The disc turns with a motor's shaft and is gripped between two flat steel faces when power fails. It must hold the brake's rated 4.5 N m at a friction of 0.3, both new and worn.

Springs grip it with 283 N when new and 269 N after 0.2 mm of wear, when it is replaced. One steel face starts at radius 18 mm, the other at 11.5 mm; fixed posts stand from radius 30.5 mm outward. The space between the faces, with the brake on, is 3.5 mm.

The hub has 16 straight-flanked teeth, 1.96 mm thick at radius 10 mm, from radius 9.25 to 10.6 mm, each flank leaning 30°. The disc has to slide freely along it, yet the held shaft may rock no more than 1° each way. Volume: 10,000 a year.

Torque depends on how far out the disc rubs. Unrelieved, it would rub from radius 18 to 30 mm on one face, a mean of 24 mm, and from 11.5 to 30 mm on the other, a mean of 20.75 mm. Worn springs then hold only 269 × (0.024 + 0.02075) × 0.3 = 3.6 N m. With both faces relieved inside 48 mm, contact would run from 24 to 30 mm. The mean would be 27 mm and the torque 4.6 N m new, but 4.36 N m worn, which is 0.14 N m short.

I therefore relieve both faces by 0.3 mm inside 52 mm. Contact then runs from 26 to 30 mm with a mean of 28 mm. New springs hold 2 × 283 × 0.028 × 0.3 = 4.75 N m, and worn springs hold 2 × 269 × 0.028 × 0.3 = 4.52 N m. Pressure rises from 283 / 1,018 = 0.28 MPa to 283 / 704 = 0.40 MPa.

The whole disc is phenolic, hot pressed with its spline and faced to 3.5 mm. It needs no metal core. The spline is loaded most when friction is high: at the lining's usual 0.4, new springs hold 2 × 283 × 0.028 × 0.4 = 6.3 N m. The sixteen flanks, 2.9 mm long between the reliefs and 1.15 mm deep, then see about 12 MPa, and pressed phenolic bears over 100 MPa.

The tooth spaces are 0.16 mm wider than the hub's teeth, which lets the disc slide and gives 0.46° of rock each way. Roots and tips clear by 0.2 mm. At 60 mm across, the disc passes the posts by 0.5 mm.

The model, in build123d:

```python
"""Friction disc. Faced to thickness, and changed when 0.2 has worn off it."""

from math import pi, radians, tan
from build123d import *

CORE_DRAFT = 2
LINING_T = 3.5
LINING_D = 60
LINING_IN = 52  # rubs far enough out for worn springs to hold 4.5 N m
LINING_RELIEF = 0.3
SPLINE_TEETH, SPLINE_R, SPLINE_ROOT, SPLINE_TIP, SPLINE_FLANK = 16, 10, 9.25, 10.6, 30  # 8 MPa on the lining's flanks at 4.5 N m
SPLINE_PLAY, SPLINE_CLEAR = 0.16, 0.2  # the held shaft rocks half a degree each way


def drafted(sketch, start, end, angle):
    """The sketch raised from one height to another, narrowing by the draft angle."""
    with BuildPart() as prism:
        extrude(sketch, abs(end - start), dir=(0, 0, 1), taper=angle)
        if end < start:
            mirror(about=Plane.XY, mode=Mode.REPLACE)
    return prism.part.moved(Pos(0, 0, start))


def boss(diameter, start, end, angle=CORE_DRAFT):
    with BuildSketch() as plan:
        Circle(diameter / 2)
    return drafted(plan.sketch, start, end, angle)


def spline(play=0, clear=0):
    """Straight-flanked teeth, one of them on the x axis; play widens them, and clear moves roots and tips outward."""
    half = (pi * SPLINE_R / SPLINE_TEETH + play) / 2
    flank = [Vector(r, (r - SPLINE_R) * tan(radians(SPLINE_FLANK)) - half) for r in (SPLINE_ROOT + clear, SPLINE_TIP + clear)]
    tooth = flank + [Vector(p.X, -p.Y) for p in flank[::-1]]
    with BuildSketch() as teeth:
        Polygon(*[p.rotate(Axis.Z, 360 * k / SPLINE_TEETH) for k in range(SPLINE_TEETH) for p in tooth], align=None)
    return teeth.sketch


stock = 0

with BuildPart() as disc:
    with BuildSketch(Plane.XY.offset(-stock)):
        Circle(LINING_D / 2)
        add(spline(SPLINE_PLAY, SPLINE_CLEAR), mode=Mode.SUBTRACT)
    extrude(amount=LINING_T + 2 * stock)
    add(boss(LINING_IN + 2 * stock, -stock, LINING_RELIEF, 45), mode=Mode.SUBTRACT)
    add(boss(LINING_IN + 2 * stock, LINING_T + stock, LINING_T - LINING_RELIEF, 45), mode=Mode.SUBTRACT)

result = disc.part
```
